Two aluminium walls carry this pin, and a steel lever swings 28° on it in a hand rivet gun. Measured from the middle plane, each wall runs from 10.25 to 16.25 mm and has a 6 mm hole. The near wall's hole opens into a seat 7 mm across and 1.2 mm deep. The lever's two flanges are 2.5 mm thick, with outer faces 9.5 mm from the middle plane and 6.1 mm holes.

The flanges push on the pin with 4.3 kN in all. Between them a sliding steel part rubs on the pin with about 300 N. The pin must go in from the near side, stay in through years of knocks and come out for repair. It may stand out 0.5 mm on the near side and 4 mm on the far side. It is greased but sees rain. 50,000 a year are needed.

Bending sets the strength. Half the load, 2,150 N, acts about 5 mm from the middle of the far wall, and on a 5.95 mm pin that gives 2150 × 5 / 20.7 = 520 MPa. So the pin is 42CrMo4 hardened to 48 HRC, which also resists the rubbing in its middle.

It is headed from wire, which forms the 6.7 mm head cheaply. The head is 0.8 mm high and rests on a narrow shoulder in the sunk seat, 0.4 mm below the wall's face. On the far side a rolled groove, 5 mm at its root and 0.75 mm wide, takes a standard E-clip, which comes off for repair. From head to groove the pin measures 31.9 mm, against 31.3 mm of body, so the clip always goes on. But that 0.6 mm of play, and 0.05 mm more of the 0.7 mm clip in its groove, let the pin slide 0.65 mm toward the near side. A head 1.5 mm high would then stand out 0.95 mm, which is 0.45 mm too much. So the head is only 0.8 mm high, with a 0.3 mm chamfer, and stands out 0.25 mm when the pin is pushed up.

The shank is ground after hardening and zinc plated against rain. Plating drives hydrogen into steel this hard, which could then crack under load, so the pins are baked at 200 °C for 24 hours, starting within four hours of plating. A 0.5 mm chamfer leads it through the four holes.

The part in FreeCAD (millimetres):

```python
"""Pivot pin; z = 0 is the head's underside, 15.05 mm from the middle plane, and the shank runs to -z, toward the far side."""

import FreeCAD as App
import Part
from FreeCAD import Vector

PIVOT_D = 6
HEAD_T = 28.5
BOSS_H = 2
BOSS_Z = HEAD_T / 2 + BOSS_H
PIN_D, PIN_HEAD_D, PIN_HEAD_H = PIVOT_D - 0.05, 6.7, 0.8  # the sunk head is a little wide, to give a shoulder, and low, as the pin can slide up
PIN_SINK = 1.2
PIN_END = 2.5
PIN_PLAY = 0.6
CLIP_D = 5
CLIP_GROOVE = 0.75
PIN_GRIP = 2 * BOSS_Z - PIN_SINK + PIN_PLAY
PIN_L = PIN_GRIP + PIN_END


def turned(profile):
    """A solid about z from its (radius, z) profile."""
    points = [Vector(x, 0, z) for x, z in profile]
    face = Part.Face(Part.makePolygon(points + points[:1]))
    return face.revolve(Vector(0, 0, 0), Vector(0, 0, 1), 360)


r, head, end = PIN_D / 2, PIN_HEAD_D / 2, -PIN_L

result = turned([(0, PIN_HEAD_H), (head - 0.3, PIN_HEAD_H), (head, PIN_HEAD_H - 0.3), (head, 0), (r, 0),
                 (r, -PIN_GRIP), (CLIP_D / 2, -PIN_GRIP), (CLIP_D / 2, -PIN_GRIP - CLIP_GROOVE), (r, -PIN_GRIP - CLIP_GROOVE),
                 (r, end + 0.5), (r - 0.5, end), (0, end)])
Part.show(result)
```
